A robot gripper has two fingers, and one servo must move both by the same amount. This lever sits on the servo, swings the first finger and drives a second lever for the other. The datum is the servo's axis, with the lever pointing forward when the gripper is shut.

- Servo horn: 20 mm across, four M2 threads on a 14 mm circle, centre screw head 5.6 mm across.
- The second lever turns on an axis 25 mm to the side, in the same plane, equally and in the opposite direction.
- The finger hangs on a 4 mm pivot, 30 mm from the datum.
- Travel: 90° away from the second lever, and 1.5° past shut.
- A guide link turns in the same plane on a pivot 17.5 mm ahead and 8 mm toward the second lever. Its eye is 7 mm across.
- The servo stalls at 0.6 N m, half of it for each finger.
- Play between the fingers should be small. Make 2,000 a year.

Equal and opposite motion at 25 mm centres calls for a 1:1 gear pair, so I make lever and gear in one piece of 2 mm 5052. The teeth are module 1.25 on a 25 mm pitch circle, 20 to the full turn.

The travel uses only a quarter turn, so ten gaps are enough, with two to spare at each end. Half the stall torque puts 0.3 / 0.0125 = 24 N on a tooth, about 30 MPa at its root.

The blank is laser-cut and the teeth are then milled, because each gap is only 0.24 mm wider than the tooth, and a wandering cut edge would use that up. The 4 mm pivot hole is reamed for the same reason.

The arm is 7 mm wide, which leaves 1 mm to the guide link's eye when shut. Four sunk M2 screws fix it to the horn, with 1.7 mm of metal between their heads and the tooth roots. A 6.5 mm centre hole clears the horn screw.

The part in build123d (millimetres):

```python
"""Drive crank."""

import math
from functools import cache
from build123d import *

SHEET = 2
BEND_R = 2
BEND = BEND_R + SHEET  # radius of the fillets between arm and gear; the lever itself is flat
M2_CLOSE = 2.2
SUNK_HEAD = 4.5  # ISO 10642 M2
HORN_CIRCLE = 14
HORN_ACCESS = 6.5
CRANK_L = 30
EYE_R = 3.5
PIVOT_HOLE = 4
MODULE, TEETH, BACKLASH, PRESSURE_ANGLE = 1.25, 20, 0.12, 20  # tooth form
FIRST_GAP, GAPS = 54, 10


def polar(radius, angle):
    return radius * math.cos(math.radians(angle)), radius * math.sin(math.radians(angle))


def circle_of_four(diameter, start=0):
    return [polar(diameter / 2, start + 90 * k) for k in range(4)]


HORN_HOLES = circle_of_four(HORN_CIRCLE)
PITCH_R = MODULE * TEETH / 2
TIP_R, ROOT_R = PITCH_R + MODULE, PITCH_R - 1.25 * MODULE
BASE_R = PITCH_R * math.cos(math.radians(PRESSURE_ANGLE))
TOOTH_STEP = 360 / TEETH


def flank_point(radius, side):
    """On the involute flank of the gap that is centred on +x."""
    involute = lambda r: math.tan(math.acos(BASE_R / r)) - math.acos(BASE_R / r)
    half = math.pi / (2 * TEETH) + BACKLASH / (2 * PITCH_R) + involute(radius) - involute(PITCH_R)
    return polar(radius, side * math.degrees(half))


def gap_angles(side):
    """The drive crank (side 1) has a gap on the line of centres, the idler crank (side -1) a tooth."""
    first = FIRST_GAP if side > 0 else FIRST_GAP + TOOTH_STEP / 2
    return [side * (first + k * TOOTH_STEP) for k in range(GAPS)]


@cache
def crank_blank(side):
    first, *_, last = gap_angles(side)
    with BuildSketch() as face:
        Circle(PITCH_R)
        with Locations((CRANK_L / 2, 0)):
            SlotCenterToCenter(CRANK_L, 2 * EYE_R)
        fillet([v for v in face.vertices() if 0 < v.X < PITCH_R and abs(v.Y) > 1], BEND)
        with BuildLine():
            Polyline(polar(TIP_R, last), (0, 0), polar(TIP_R, first))
            ThreePointArc(polar(TIP_R, first), polar(TIP_R, (first + last) / 2), polar(TIP_R, last))
        make_face()
        with Locations((CRANK_L, 0)):
            Circle(PIVOT_HOLE / 2, mode=Mode.SUBTRACT)
        Circle((HORN_ACCESS if side > 0 else PIVOT_HOLE) / 2, mode=Mode.SUBTRACT)
        if side > 0:
            with Locations(*HORN_HOLES):
                Circle(M2_CLOSE / 2, mode=Mode.SUBTRACT)
    return face.sketch


FLANK_RADII = (BASE_R, PITCH_R + 0.2, TIP_R + 0.2)


@cache
def tooth_gap():
    with BuildSketch() as gap:
        with BuildLine():
            for side in (-1, 1):
                ThreePointArc(*[flank_point(r, side) for r in FLANK_RADII])
            ThreePointArc(flank_point(BASE_R, -1), (ROOT_R, 0), flank_point(BASE_R, 1))
            Line(flank_point(FLANK_RADII[-1], -1), flank_point(FLANK_RADII[-1], 1))
        make_face()
    return gap.sketch


side = 1

with BuildPart() as lever:
    extrude(crank_blank(side), SHEET, dir=(0, 0, 1))
    with BuildSketch():
        for angle in gap_angles(side):
            add(tooth_gap(), rotation=angle)
    extrude(amount=SHEET, mode=Mode.SUBTRACT)
    if side > 0:
        with Locations(*[(x, y, SHEET) for x, y in HORN_HOLES]):
            CounterSinkHole(M2_CLOSE / 2, SUNK_HEAD / 2, counter_sink_angle=90)

result = lever.part
```
